A decorative chain hangs from two posts on the side of a show wheel, and each post needs a top that hides its plain end and looks like stacked toy bricks: studs 4.8 mm across, 1.8 mm high and 8 mm apart. The post is 14 mm wide with a flat top. One M3 × 35 button-head screw on its axis clamps everything: the cap, 27.4 mm of post, pad and face plate, and a 4 mm lock nut behind. Taking the screw as datum, the wheel's centre lies 154 mm to the side and 27 mm up, and the engine drum begins 33 mm away towards it. The chain's weight, under 1 N, hangs on the post below. Two a year, used indoors.

The screw sets the depth. Post, pad, plate and nut take 31.4 mm of its 35 mm, so only 3.6 mm is left for the cap and the thread's end. Yet the cap should be two brick plates thick, 6.4 mm, to look like a stack. A counterbore 6.2 mm wide leaves a 2.6 mm seat under the head, and the screw still passes the nut by 1 mm. The head disappears in the bore.

The body is 26 mm square, which covers the 14 mm post on all sides and stays well short of the drum. Eight studs stand round the screw. A tongue 10 mm wide carries four more and breaks up the square outline. It reaches 46 mm from the screw, further than the drum, so the cap is tightened with its tongue pointing straight up; there it clears the drum by at least 18 mm.

The studs stand 8 mm apart, twelve in all. Studs only at the body's corners and at every second place along the tongue would stand 16 mm apart, twice the spacing asked for. Those nearest the counterbore still leave 2.5 mm beside it.

It is ABS, printed solid because the screw squeezes it, and with the studs up, so that the flat underside lies on the bed and then seats squarely on the post.

The model, in FreeCAD:

```python
"""Anchor cap."""

import math

import FreeCAD as App
import Part
from FreeCAD import Vector

STUD, STUD_D, STUD_H, PLATE = 8, 4.8, 1.8, 3.2
M3_CLEAR = 3.4
ANCHOR_CAP_T, ANCHOR_SEAT = 2 * PLATE, 2.6

# square cap with rounded corners, running into a round-ended tongue
h, r = 26 / 2, 3
c = h - r  # corner arc centres
m = c + r * math.sqrt(0.5)  # corner arc midpoints
tongue_r = 10 / 2
tongue_y = 3 * STUD + 44 / 2 - tongue_r


def line(x1, y1, x2, y2):
    return Part.LineSegment(Vector(x1, y1, 0), Vector(x2, y2, 0)).toShape()


def arc(x1, y1, x2, y2, x3, y3):
    return Part.Arc(Vector(x1, y1, 0), Vector(x2, y2, 0), Vector(x3, y3, 0)).toShape()


outline = Part.Wire([
    line(-c, -h, c, -h),
    arc(c, -h, m, -m, h, -c),
    line(h, -c, STUD + tongue_r, tongue_y),
    arc(STUD + tongue_r, tongue_y, STUD, tongue_y + tongue_r, STUD - tongue_r, tongue_y),
    line(STUD - tongue_r, tongue_y, STUD - tongue_r, h),
    line(STUD - tongue_r, h, -c, h),
    arc(-c, h, -m, m, -h, c),
    line(-h, c, -h, -c),
    arc(-h, -c, -m, -m, -c, -h),
])
body = Part.Face(outline).extrude(Vector(0, 0, ANCHOR_CAP_T))

spots = [(x, y) for x in (-STUD, STUD) for y in (-STUD, STUD)]
spots += [(STUD, 0), (0, STUD), (-STUD, 0), (0, -STUD)]  # midway between the corner studs
spots += [(STUD, k * STUD) for k in (2, 3, 4, 5)]  # along the tongue
studs = [Part.makeCylinder(STUD_D / 2, STUD_H, Vector(x, y, ANCHOR_CAP_T)) for x, y in spots]
body = body.multiFuse(studs).removeSplitter()

hole = Part.makeCylinder(M3_CLEAR / 2, ANCHOR_CAP_T + 2, Vector(0, 0, -1))
counterbore = Part.makeCylinder(3.1, ANCHOR_CAP_T - ANCHOR_SEAT + 1, Vector(0, 0, ANCHOR_SEAT))

result = body.cut(hole).cut(counterbore)
Part.show(result)
```
